- Closes the top of an instrument's base; carries a removable 7 kg module and its lock. Millimetres: x from the middle, y from the rear, z from the deck's top.
- Chassis flanges: tops at z −1.5, M4 threads at ±153, y 50/200/350.
- Passing through: heat sink 194 × 148 and board 166 × 158 about y 222, its tongue 94 wide to y 336; cable plug at x 0 from y 122; stud heads Ø12 at ±132, y 150/275.
- M4 stubs: ±132, y 112/312; 38, 13.
- Lever: M4 pivot at 11, 13; Ø6 crank pin at radius 19, from 84° to 174°; grip Ø30 rests at −111, 14.
- Slide nut Ø7.9: x 11, y 61 to 82.
- Underneath: pressed-in standoffs Ø7.1 at ±58, 320; ±26, 346; ±123, 368. M3 sensor screws at 132, 350/358; lead at 112, 364. Grille screws Ø2.9 at ±60, 29.
- Rear panel: M4 at ±143, z −27, seat y 14.5.
- Housing: side covers' inner faces at ±162; front cover's top edge at y 380.5, z −10.5.
- 3,000 yearly.

This is one flat face with many holes and a few folds, so I punch it from 1.5 mm DC01 steel and bend it. It stays in sight when the module is off, so it is zinc plated and passivated black after forming.

The sink's opening is 198 × 164 mm, which leaves 2 mm at the sink's sides and 3 mm in front of and behind the board for lowering the module by hand. The front edge folds down to stiffen the long free side. At the rear, two 20 mm tabs fold down to take the panel's screws.

The threads for lever and panel are extruded collars. They give 2.8 mm of thread, four turns of M4, where the bare sheet would give two.

The deck also stops the lever. A curved slot, 6.4 mm wide, clears the crank pin and its end stops it at the open position. The deck's edge at y 29 meets the grip when the lever is closed. The middle of the rear edge runs on to y 4 to carry the pivot and the stub beside it.

CAD program (FreeCAD, mm):

```python
"""Deck. Its top lies at z = 194.5 here, not at 0 as in the brief; x and y are the same."""

from math import cos, radians, sin, sqrt

import FreeCAD as App
import Part
from FreeCAD import Vector

Y = Vector(0, 1, 0)
Z = Vector(0, 0, 1)


def both(*points):
    """The points and their mirror images across the product's middle."""
    return [(side * p[0], *p[1:]) for p in points for side in (1, -1)]


HALF = 165
SEAM = 184
HIGH_SCREWS = both((143, 12, 167.5))
SEAT = 2.5  # floor under a sunk screw
T, COLLAR = 1.5, 1.3
DECK = 194.5
DECK_HALF = 159
BLOCK_Y = 222
DECK_SCREWS = both((153, 50, DECK), (153, 200, DECK), (153, 350, DECK))
PLUG_Y, TONGUE = BLOCK_Y + 98, (47, 114)  # the module board's tongue: half width, end
DRIVER_HOLES = both((58, PLUG_Y), (26, 346), (123, 368))
PIVOT = (11, 13)
GRIP = (-111, 14)
GRIP_D = 30
POST = (38, 13)
GRILLE_SCREWS = both((60, 29, DECK))
CRANK = 19
CRANK_AT = 84
LINK = 50
UNLOCK = 90
RAIL_X, STUD_Y, GUIDE_Y, RAIL_END = 132, (150, 275), (112, 312), 343
HEAD_R = 6
SENSOR = (RAIL_X, RAIL_END + 11, DECK)
SENSOR_SCREWS, SENSOR_LEAD = [(RAIL_X, SENSOR[1] + y, DECK - T) for y in (-4, 4)], (RAIL_X - 20, SENSOR[1] + 10, DECK - T)


def linkage(turn):
    """The y of the slide's pin, with the lever turned so far."""
    dx, dy = CRANK * cos(radians(CRANK_AT + turn)), CRANK * sin(radians(CRANK_AT + turn))
    return PIVOT[1] + dy + sqrt(LINK**2 - dx**2)


SLIDE_PIN = linkage(0)
STROKE = SLIDE_PIN - linkage(UNLOCK)
SINK = (97, 74)
BOARD_Y = 79
CABLE_Y = -93


def block(xs, ys, zs):
    return Part.makeBox(*(abs(b - a) for a, b in (xs, ys, zs)), Vector(min(xs), min(ys), min(zs)))


def peg(points, way, d, length):
    return [Part.makeCylinder(d / 2, length, Vector(*p), way) for p in points]


def line(a, b):
    return Part.LineSegment(a, b).toShape()


def arc(a, b, c):
    return Part.Arc(a, b, c).toShape()


def bent(x, width, start, corner, foot):
    """Deck sheet from y = start, bent down at the middle line y = corner to z = foot,
    with an inside radius of one thickness."""
    s = 1 if corner > start else -1
    inner, outer = T, 2 * T
    cy, cz = corner - s * 1.5 * T, DECK - outer  # the bend's centre
    k = sqrt(0.5)

    def p(y, z):
        return Vector(x, y, z)

    profile = Part.Wire([
        line(p(start, cz + outer), p(cy, cz + outer)),
        arc(p(cy, cz + outer), p(cy + s * k * outer, cz + k * outer), p(cy + s * outer, cz)),
        line(p(cy + s * outer, cz), p(cy + s * outer, foot)),
        line(p(cy + s * outer, foot), p(cy + s * inner, foot)),
        line(p(cy + s * inner, foot), p(cy + s * inner, cz)),
        arc(p(cy + s * inner, cz), p(cy + s * k * inner, cz + k * inner), p(cy, cz + inner)),
        line(p(cy, cz + inner), p(start, cz + inner)),
        line(p(start, cz + inner), p(start, cz + outer)),
    ])
    return Part.Face(profile).extrude(Vector(width, 0, 0))


def slide_slot(z, r):
    """Straight slot for the slide's pin."""
    x, low, high = PIVOT[0], SLIDE_PIN - STROKE - 0.5, SLIDE_PIN + 0.5
    a, b = Vector(x + r, low, z), Vector(x + r, high, z)
    c, d = Vector(x - r, high, z), Vector(x - r, low, z)
    profile = Part.Wire([
        line(a, b),
        arc(b, Vector(x, high + r, z), c),
        line(c, d),
        arc(d, Vector(x, low - r, z), a),
    ])
    return Part.Face(profile).extrude(Vector(0, 0, T))


def crank_slot(z, r, first, last):
    """Curved slot for the crank pin, round the pivot."""

    def at(radius, angle):
        return Vector(PIVOT[0] + radius * cos(radians(angle)), PIVOT[1] + radius * sin(radians(angle)), z)

    def along(angle):
        return Vector(-r * sin(radians(angle)), r * cos(radians(angle)), 0)

    middle = (first + last) / 2
    inner, outer = CRANK - r, CRANK + r
    profile = Part.Wire([
        arc(at(outer, first), at(outer, middle), at(outer, last)),
        arc(at(outer, last), at(CRANK, last) + along(last), at(inner, last)),
        arc(at(inner, last), at(inner, middle), at(inner, first)),
        arc(at(inner, first), at(CRANK, first) - along(first), at(outer, first)),
    ])
    return Part.Face(profile).extrude(Vector(0, 0, T))


def at_z(points, z):
    return [(p[0], p[1], z) for p in points]


z, edge, tab, front = DECK - T, GRIP[1] + GRIP_D / 2, HIGH_SCREWS[0][1] + SEAT, 379.25

# Extruded and tapped holes in sheet, from its plain face
pivot_hole = [(*PIVOT, DECK)]
tab_holes = [(x, tab, height) for x, _, height in HIGH_SCREWS]

sheet = bent(-DECK_HALF, 2 * DECK_HALF, edge, front, SEAM)
adds = [block((-90, 90), (4, edge), (z, DECK))]
adds += [bent(x, 20, edge, tab + T / 2, 158) for x in (133, -153)]
adds += peg(pivot_hole, -Z, 4 + T, T + COLLAR)
adds += peg(tab_holes, Y, 4 + T, T + COLLAR)
part = sheet.multiFuse(adds).removeSplitter()

cuts = [block((s * 135, s * HALF), (front - 8, front + T), (SEAM - 1, DECK)) for s in (1, -1)]
cuts += [
    block((-SINK[0] - 2, SINK[0] + 2), (BLOCK_Y - BOARD_Y - 3, BLOCK_Y + BOARD_Y + 3), (z, DECK)),
    block((-TONGUE[0] - 2, TONGUE[0] + 2), (BLOCK_Y, BLOCK_Y + TONGUE[1] + 2), (z, DECK)),
    block((-9, 9), (BLOCK_Y + CABLE_Y - 7, BLOCK_Y), (z, DECK)),  # for the cable plug
    slide_slot(z, 5),
    crank_slot(z, 3.2, CRANK_AT - 3, CRANK_AT + UNLOCK - 0.8),  # its end stops the lever
]
cuts += peg(both(*[(RAIL_X, y, z) for y in STUD_Y]), Z, 2 * HEAD_R + 1.5, T)
cuts += peg(both(*[(RAIL_X, y, z) for y in GUIDE_Y]) + [(*POST, z)], Z, 4.1, T)
cuts += peg(at_z(DECK_SCREWS, z), Z, 4.5, T)
cuts += peg(at_z(GRILLE_SCREWS + SENSOR_SCREWS, z), Z, 3.4, T)
cuts += peg(at_z(DRIVER_HOLES, z), Z, 7.05, T)
cuts += peg([SENSOR_LEAD], Z, 10, T)
cuts += peg(pivot_hole, -Z, 4, T + COLLAR)
cuts += peg(tab_holes, Y, 4, T + COLLAR)

result = part.cut(cuts).removeSplitter()
Part.show(result)
```
